This is the work surface of a wheeled laboratory table, 400 a year. It lies on a steel frame measuring 1,212.9 × 755.7 mm outside, which it must cover; the frame supports it along both short ends and on two lengthwise rails, centred 76 mm ahead of and 308 mm behind the middle, and four 1/4-20 bolts rise 9.8 mm above the frame's face at ±584.2 mm lengthwise and ±228.6 mm front to back from the middle, each free to shift 2.4 mm. It carries 3,560 N evenly spread, holds 105 N at each bolt when the table is lifted by it, takes dilute acids, alkalis and solvents wiped up the same day, meets people's forearms at its edges, and may weigh 57 kg.

Spills and the 57 kg limit choose the material together. A cast epoxy slab of this size weighs about 59 kg; solid phenolic laminate weighs 41 kg and stands dilute reagents.

The slab is 1,219.2 × 762 mm, so it passes the frame by 3.2 mm all round. It is 31.75 mm thick. The bolts need metal threads, so each of the four blind holes takes a self-tapping M10 insert, 15.5 mm long. The hole is 9 mm wide and 19 mm deep, with room for chips, and leaves 12.75 mm of unbroken slab above it. A seat 14.5 mm wide and 1.5 mm deep lets the insert's flange lie flush, so it bears on the frame and tightening the bolt cannot draw the insert out. In a lift the insert's thread alone holds the slab to the frame: 105 N over half the surface of a cylinder 10 mm wide and 14 mm long, 220 mm², is 0.5 N/mm², which the laminate bears many times over.

A sawn blank goes on the router's vacuum table. Underside up it is bored and trimmed; face up it gets a 3 mm bevel where forearms rest. The upright corners have a 2 mm radius.

The part in OpenSCAD (millimetres):

```openscad
// Top.

$fn = 96;

IN = 25.4;
TOP_L = 48 * IN;
TOP_W = 30 * IN;
TOP_T = 1.25 * IN;
TOP_BEVEL = 3;
TOP_CORNER = 2;
OVERHANG = IN / 8;
INSERT_Y = 9 * IN;  // four fixings, over the frame's short ends
PILOT_D = 9;  // blind holes in which the inserts cut their M10 thread, with room for the chips
PILOT_DEPTH = 19;
SEAT_D = 14.5;  // takes an insert's flange flush
TUBE = 1.75 * IN;
FLANGE_T = 1.5;
LEG_X = TOP_L / 2 - OVERHANG - TUBE / 2;
CORNERS = [[-1, -1], [1, -1], [-1, 1], [1, 1]];  // front left, front right, rear left, rear right
INSERTS = [for (s = CORNERS) [s.x * LEG_X, s.y * INSERT_Y]];

eps = 0.01;

module rounded() {
    linear_extrude(TOP_T)
        offset(r = TOP_CORNER)
            offset(delta = -TOP_CORNER)
                square([TOP_L, TOP_W], center = true);
}

// 45 degree slopes that meet in sharp mitres and leave the bevel along the top edges
module bevel_envelope() {
    spread = 2 * (TOP_T - TOP_BEVEL + eps);
    inset = 2 * (TOP_BEVEL + eps);
    translate([0, 0, -eps])
        linear_extrude(TOP_T + 2 * eps,
                       scale = [(TOP_L - inset) / (TOP_L + spread),
                                (TOP_W - inset) / (TOP_W + spread)])
            square([TOP_L + spread, TOP_W + spread], center = true);
}

module insert_hole() {
    translate([0, 0, -eps]) {
        cylinder(d = PILOT_D, h = PILOT_DEPTH + eps);
        cylinder(d = SEAT_D, h = FLANGE_T + eps);
    }
}

difference() {
    intersection() {
        rounded();
        bevel_envelope();
    }
    for (p = INSERTS)
        translate(p) insert_hole();
}
```
